The flight controller of our survey drone needs a cover, 12 a year. It closes a case of 54 x 72 mm, corners 4 mm, and clamps the board, 50 x 68 x 1.6 mm.

Datum: centre of the board's top face, nose toward -y.
- Screws: 2.2 x 9.5 mm, on a 30.5 mm square, through the board into bosses 5.5 mm deep.
- Two rows of three sockets, 4.3 mm high and 38.8 mm over the row. One has its mouths at x = -24, the other at y = 33. Plugs and latches must be reachable from above.
- Pin header at the nose: 15.6 mm wide, 8 mm high.
- USB-C at the +x edge, y = 5.5, 1.6 mm up; plug body 12.35 x 6.5 mm.
- Slide switch at (-5.5, 17.5): a 1.5 mm square slider, top at 11.6 mm, travel 2 mm along x.
- Lamp at (21, 23), buzzer at (6.5, 16).

Use is dry and dusty.

Twelve covers full of openings on five sides suit powder printing: no tool, and no extra cost for each window. PA12 at 1.6 mm is stiff enough for a cover this small.

It is 10.5 mm high, so the switch's slider stands 1.1 mm proud and a finger can move it. The slot is 5 x 3 mm, for the travel and some play.

Along each socket row the wall steps back to the mouths. The bays in front are open to the top, so a latch can be pressed with the lid on. The sockets pass under the wall with 0.4 mm above them.

Four hollow posts reach down to the board and clamp it. The screw heads sit 3 mm above the board, which leaves 4.9 mm of thread in the 5.5 mm bosses.

The USB window is 13.5 x 7.5 mm and continues below the lid's edge into the case. A collared 3.2 mm hole holds a light pipe over the lamp, and five 1.5 mm holes let the buzzer be heard.

The model, in build123d:

```python
"""Controller lid."""

from build123d import *

BOARD_PITCH = 30.5
SOCKET, SOCKET_IN, PLUG_OUT = (5, 10.8, 4.3), 1, 3.5  # JST-GH, six ways
SUPPLY_SOCKET = (5, 12, 4.3)  # JST-GH, seven ways: the flight controller's supply lead fits none of its outlets
CASE, CASE_ROUND, CASE_WALL, CASE_EDGE = (54, 72), 4, 1.6, 2
LID_H = 10.5
LID_SEAT = 3
BOARD_HOLE = 2.7
CASE_SINK = 4.6
FC_BOARD = (50, 68)
FC_SOCKET_PITCH = 14
USB_Y = 5.5
USB_UP = 1.6
USB_WINDOW = (13.5, 7.5)
SWITCH_AT = (-5.5, 17.5)
SLIDER = (1.5, 1.5, 8)
SLIDER_TRAVEL = 2
LAMP_AT = (21, 23)
PIPE_D = 3
PIPE_PLAY = 0.2
BUZZER_AT, SOUND_HOLE, SOUND_R = (6.5, 16), 1.5, 2.5
HEADER = (15.6, 8, 8)
BOTTOM = (Align.CENTER, Align.CENTER, Align.MIN)
TOP = (Align.CENTER, Align.CENTER, Align.MAX)


def four(x, y):
    return [(-x, -y), (x, -y), (x, y), (-x, y)]


BOARD_HOLES = four(BOARD_PITCH / 2, BOARD_PITCH / 2)
SUPPLY_Y = (SUPPLY_SOCKET[1] - SOCKET[1]) / 2 - FC_SOCKET_PITCH  # the wider socket ends its row, which is centred in the lid's bay
FC_SOCKETS = [(SOCKET_IN - FC_BOARD[0] / 2, y, 180) for y in (SUPPLY_Y, 0, FC_SOCKET_PITCH)] + [(k * FC_SOCKET_PITCH, FC_BOARD[1] / 2 - SOCKET_IN, 90) for k in (-1, 0, 1)]


def usb_window(board_top):
    with BuildSketch(Plane.YZ.offset(FC_BOARD[0] / 2)) as window:
        with Locations((USB_Y, board_top + USB_UP)):
            RectangleRounded(*USB_WINDOW, 1)
    return window.sketch


rows, row_w = [Pos(x, y) * Rot(0, 0, a) for x, y, a in FC_SOCKETS[1::3]], 2 * FC_SOCKET_PITCH + SOCKET[1] + 0.8
with BuildPart() as lid:
    with BuildSketch():
        RectangleRounded(*CASE, CASE_ROUND)
    extrude(amount=LID_H)
    fillet(lid.faces().sort_by(Axis.Z)[-1].edges(), CASE_EDGE)
    with BuildSketch():
        RectangleRounded(CASE[0] - 2 * CASE_WALL, CASE[1] - 2 * CASE_WALL, CASE_ROUND - CASE_WALL)
        with Locations(*BOARD_HOLES):
            Circle(CASE_SINK / 2 + 1, mode=Mode.SUBTRACT)
        with Locations(*rows):
            Rectangle(2 * CASE_WALL, row_w + 2 * CASE_WALL, mode=Mode.SUBTRACT)
    extrude(amount=LID_H - CASE_WALL, mode=Mode.SUBTRACT)
    with Locations(*[(x, y, LID_H) for x, y in BOARD_HOLES]):
        CounterBoreHole(BOARD_HOLE / 2, CASE_SINK / 2, LID_H - LID_SEAT)
    # The wall stands back to the sockets' mouths, so that each plug and its latch lie open from above
    with Locations(*rows):
        Box(PLUG_OUT, row_w, LID_H, align=(Align.MIN, Align.CENTER, Align.MIN), mode=Mode.SUBTRACT)
        Box(SOCKET[0], row_w, SOCKET[2] + 0.4, align=(Align.MAX, Align.CENTER, Align.MIN), mode=Mode.SUBTRACT)
    with Locations((0, -FC_BOARD[1] / 2)):
        Box(HEADER[0] + 0.8, HEADER[1], HEADER[2] + 0.3, align=BOTTOM, mode=Mode.SUBTRACT)
    extrude(usb_window(0), 2 * CASE_WALL, mode=Mode.SUBTRACT)
    # Slot for the safety switch, seat for the light pipe, holes over the buzzer
    with Locations((*LAMP_AT, LID_H - CASE_WALL)):
        Cylinder(PIPE_D / 2 + 1.2, PIPE_D, align=TOP)
    with BuildSketch(Plane.XY.offset(LID_H)):
        with Locations(SWITCH_AT):
            RectangleRounded(SLIDER[0] + SLIDER_TRAVEL + 1.5, SLIDER[1] + 1.5, 0.5)
        with Locations(LAMP_AT):
            Circle((PIPE_D + PIPE_PLAY) / 2)
        with Locations(BUZZER_AT), PolarLocations(SOUND_R, 5):
            Circle(SOUND_HOLE / 2)
    extrude(amount=-LID_H / 2, mode=Mode.SUBTRACT)

result = lid.part
```
